- Holds the end of a U-shaped bellows that guards a robot's lift rails. Frames sit on the carriage's upper and lower ends and under the column's cap.
- Datum: the column's axis and centre plane; "forward" is toward the bellows.
- Bellows: 314 mm wide and 79 deep outside, material 1.5 mm, front face 245 mm forward, open toward the column.
- Each cuff is held through its front by M4 screws, on the centre plane and 120 mm to either side.
- Carriage end face: from 222 to 250 mm forward.
- Rails reach 129.5 mm to each side, and lift stops reach 216.5 mm forward, at their lock nuts; both pass through the frame.
- A fitter must be able to take the bellows off from the front, leaving the frame in place.
- 300 a year.

The frame fills the bellows' cuff from inside: a flat U, 311 mm wide and 77.5 deep, which is the cuff's outside less its material. It is laser cut from 8 mm S235 and zinc plated.

The thickness comes from the front edge, which holds three M4 threads with 2 mm of metal on each side. The cuff slips over this edge and is screwed on from the front, so the frame stays put when the bellows comes off.

The U's band is 23.5 mm wide. This leaves 2.5 mm beside the rails and 3.5 mm in front of the lift stops' lock nuts. Two countersunk M4 screws, 60 mm to either side and 235 mm forward, hold the frame down over the carriage's end face. They sit between the cuff's threads, and their heads lie flush under the cloth.

The model, in build123d:

```python
"""Cover frame. Is screwed to the carriage or the cap first; a way cover's cuff then goes over its edge and is screwed on from the front."""

from build123d import *

PITCH = {3: 0.5, 4: 0.7, 5: 0.8, 6: 1, 8: 1.25, 10: 1.5, 12: 1.75}
CLEAR = {3: 3.4, 4: 4.5, 5: 5.5, 6: 6.6, 8: 9, 10: 11, 12: 13.5}
SINK = 2.24  # countersink for ISO 10642, in thread diameters
CARRIAGE_W = 314
COVER_FRONT = -245
COVER_D = 79
COVER_T = 1.5
COVER_RIM = 25
FRAME_T = 8
FRAME_X = -235
FRAME_PITCH = 120
CUFF_PITCH = 120
CUFF_THREAD = 8
HIGH = (Align.CENTER, Align.CENTER, Align.MAX)
FRONT = (-1, 0, 0)


def row(pitch, count):
    return [(k - (count - 1) / 2) * pitch for k in range(count)]


def facing(point, way):
    """A place whose z axis points along way."""
    return Plane(origin=point, z_dir=way).location


def on_top(points, z):
    return [(x, y, z) for x, y in points]


def bore(d, depth):
    Cylinder(d / 2, depth, align=HIGH, mode=Mode.SUBTRACT)


def tap(d, depth):
    """A blind tapped hole, drilled three pitches deeper."""
    bore(d, depth)
    bore(round(d - PITCH[d] + 0.01, 1), depth + 3 * PITCH[d])


def outline(points, plane=Plane.XY):
    area = sum(a[0] * b[1] - a[1] * b[0] for a, b in zip(points, points[1:] + points[:1]))
    with BuildSketch(plane) as sketch:
        Polygon(*(points if area > 0 else points[::-1]), align=None)
    return sketch.sketch


def u_outline(front, depth, width, rim):
    """A U that is open toward +x."""
    back, half = front + depth, width / 2
    return outline([(front, -half), (back, -half), (back, rim - half), (front + rim, rim - half),
                    (front + rim, half - rim), (back, half - rim), (back, half), (front, half)])


FRAME_HOLES, CUFF_YS = [(FRAME_X, y) for y in row(FRAME_PITCH, 2)], row(CUFF_PITCH, 3)
CUFF_HOLES = [(COVER_FRONT + COVER_T, y, FRAME_T / 2) for y in CUFF_YS]

with BuildPart() as frame:
    extrude(u_outline(COVER_FRONT + COVER_T, COVER_D - COVER_T, CARRIAGE_W - 2 * COVER_T, COVER_RIM - COVER_T), FRAME_T)
    with Locations(*on_top(FRAME_HOLES, FRAME_T)):
        CounterSinkHole(CLEAR[4] / 2, SINK * 4 / 2, counter_sink_angle=90)
    with Locations(*[facing(point, FRONT) for point in CUFF_HOLES]):
        tap(4, CUFF_THREAD)

result = frame.part
```
